A foundry robot's floor stand has a round steel top plate, 850 mm across and 20 mm thick, with a round casting of 626 mm diameter on its middle. Cables of 20, 12 and 12 mm and a 6 mm hose run round that casting as one bundle. Its axis is 337 mm from the plate's centre and 36 mm above the plate. This part stands on the plate outside the bundle and gives a cable tie something to hold. It carries about a metre of bundle, under 20 N. A pin on the turning robot sweeps overhead between radii of 332 and 375 mm, 208 mm above the plate. The place is oily and gets kicked. 300 are needed a year.

The load is tiny, so knocks and easy fixing decide the shape. I saw the post from 70 x 70 x 6 mm steel angle, weld its foot to the plate and paint it afterwards. One leg faces the bundle; the other stiffens it against a kick from outside, with no gusset.

Two 8 mm holes in the facing leg, centred on its width, sit 26 and 46 mm up. A tie looped through both holds the bundle at its 36 mm height. An angle of this size fits between the bundle and the plate's edge.

The post is 60 mm high, as only the lowest 50 mm do any work. That leaves 10 mm of steel above the upper hole and 148 mm under the sweeping pin. A post of 205 mm would pass the pin too, but by only 3 mm. That gap can shear a finger, and a warped plate or a poor weld can close it.

The part in build123d (millimetres):

```python
"""Plinth post."""

import math
from collections import defaultdict
from build123d import *

PITCH = {3: 0.5, 4: 0.7, 5: 0.8, 6: 1, 8: 1.25, 10: 1.5, 12: 1.75, 16: 2, 20: 2.5, 24: 3}
POST_LEG = 70
POST_WALL = 6
POST_HEIGHT = 60  # the robot's pin sweeps over it at 208
POST_TIE = (35, 36)
HUB_DOWEL = 20
AHEAD = Plane.YZ


def closed(arcs):
    """The face inside arcs (start, middle, end) and the straight lines between them."""
    edges = []
    for arc, following in zip(arcs, arcs[1:] + arcs[:1]):
        if math.dist(arc[0], arc[2]) > 1e-6:
            edges.append(Edge.make_three_point_arc(*arc))
        if math.dist(arc[2], following[0]) > 1e-6:
            edges.append(Edge.make_line(arc[2], following[0]))
    return Face(Wire(edges))


def rounded(corners):
    """A polygon of corners (x, y) or (x, y, radius)."""
    if sum(a[0] * b[1] - b[0] * a[1] for a, b in zip(corners, corners[1:] + corners[:1])) < 0:
        corners = corners[::-1]
    arcs = []
    for before, here, after in zip(corners[-1:] + corners[:-1], corners, corners[1:] + corners[:1]):
        at, radius = Vector(here[:2]), sum(here[2:])
        back, on = (Vector(before[:2]) - at).normalized(), (Vector(after[:2]) - at).normalized()
        half = math.radians(back.get_angle(on)) / 2
        ways = (back / math.tan(half), (back + on).normalized() * (1 / math.sin(half) - 1), on / math.tan(half)) if radius else [Vector()] * 3
        arcs.append([tuple(at + way * radius) for way in ways])
    return closed(arcs)


def spun(profile):
    """A body turned about z from corners (radius, z) or (radius, z, fillet)."""
    return Solid.revolve(Plane.XZ * rounded(profile), 360, Axis.Z)


def note(piece, kind, **sizes):
    piece.features[kind].append(sizes)


def cut_holes(piece):
    """The holes that have been set out on a piece are cut in one go."""
    tools = piece.features.pop("uncut", [])
    if tools:
        add([seat * hole["tool"] for hole in tools for seat in hole["planes"]], mode=Mode.SUBTRACT)


def finished(piece):
    with piece:
        cut_holes(piece)
    part = piece.part
    part.features = piece.features
    return part


def seat_plane(plane, at, z, outward):
    return Plane(plane.from_local_coords((*at, z)), plane.x_dir, plane.z_dir * math.copysign(1, outward))


def drill(piece, plane, spots, z0, z1, d, kind="drilled", pitch=None):
    """Holes from z0 to z1: drilled, reamed, flat (a counterbore) or tapped (z1 ends the thread)."""
    depth, pitch = abs(z1 - z0), (pitch or PITCH[d]) if kind == "tapped" else 0
    pilot = {"tapped": round(d - pitch + 0.01, 1), "reamed": d - (0.2 if d <= 13 else 0.5)}.get(kind, d)
    drilled = depth + {"tapped": 2.5 * pitch, "reamed": 0.5 * (d <= HUB_DOWEL)}.get(kind, 0)
    point = 0 if kind == "flat" else pilot / 2 / math.tan(math.radians(59))
    tool = spun([(0, 0), (d / 2, 0), (d / 2, -depth)] + [(pilot / 2, -z) for z in sorted({depth, drilled})] * (pilot < d) + [(0, -drilled - point)])
    seats = [seat_plane(plane, at, z0, z0 - z1) for at in spots]
    note(piece, "holes", planes=seats, d=d, depth=depth, how=kind, pitch=pitch, pilot=pilot, drilled=drilled, point=point)
    note(piece, "uncut", planes=seats, tool=tool)


with BuildPart() as p:
    p.features = defaultdict(list)
    extrude(rounded([(0, 0), (POST_LEG, 0), (POST_LEG, POST_WALL), (POST_WALL, POST_WALL), (POST_WALL, POST_LEG), (0, POST_LEG)]), POST_HEIGHT)
    drill(p, AHEAD, [(POST_TIE[0], POST_TIE[1] + s * 10) for s in (1, -1)], 0, POST_WALL, 8)  # for a cable tie

result = finished(p)
```
